On one side of a drone's camera ball, the yoke ends in a plastic boss 28 mm across and 7 mm thick, with a 14 mm bore. The tilt motor lies against the boss's inner face. It has four M2 threads, 4.5 deep, on a 21 mm circle, and the boss has clearance holes in line with them. We need a piece that closes the bore against light rain and spreads the pull of the motor's fixings over the plastic. The motor turns the ball with 0.07 N m at most. As the camera pans, the boss sweeps past a landing leg, so nothing may stand more than 8 mm proud of its outer face. It is in plain sight. Yearly quantity: 200.

A round lid with a pilot is lathe work, so it is turned from 6061-T6, drilled in a jig and anodised dark. Metal spreads the screws' pull evenly over the plastic.

- Face: 28 mm across to match the boss, and 2.5 mm thick, far inside the 8 mm allowed. Its edge is chamfered 0.8 mm.
- Pilot: 13.8 mm across and 1.5 long, with a chamfered end. It centres the cover in the 14 mm bore with 0.1 mm all round, and breaks the straight way in for water.
- Screws: four countersunk M2 holes on the 21 mm circle, with heads flush. A 12 mm screw passes 2.5 mm of cover and 7 mm of boss and has 2.5 mm left in the motor's thread. The motor's 0.07 N m is 0.07 / 0.0105 = 6.7 N, shared by four, so the clamp holds it easily.

CAD program (OpenSCAD, mm):

```openscad
// Boss cover.

$fn = 96;
eps = 0.01;

CORNERS = [45, 135, 225, 315];
CLEAR = 2.4;  // M2
SUNK = 4.5;   // ISO 10642 head
BOSS_D = 28;
COVER_T = 2.5;
BOSS_SCREW_R = 10.5;

// Outlines of (radius, z)
COVER_FACE = [
    [0, COVER_T],
    [BOSS_D / 2 - 0.8, COVER_T],
    [BOSS_D / 2, COVER_T - 0.8],
    [BOSS_D / 2, 0]
];
COVER_PILOT = [[6.9, 0], [6.9, -1.2], [6.6, -1.5], [0, -1.5]];

// A countersunk through hole, with its mouth at the top of the cover.
module screw_hole(d, sink) {
    rotate_extrude()
        polygon([
            [0, -eps],
            [d / 2, -eps],
            [d / 2, COVER_T - (sink - d) / 2],
            [sink / 2 + eps, COVER_T + eps],
            [0, COVER_T + eps]
        ]);
}

module cover() {
    difference() {
        rotate_extrude()
            polygon(concat(COVER_FACE, COVER_PILOT));

        for (turn = CORNERS)
            rotate([0, 0, turn])
                translate([BOSS_SCREW_R, 0, 0])
                    screw_hole(CLEAR, SUNK);
    }
}

cover();
```
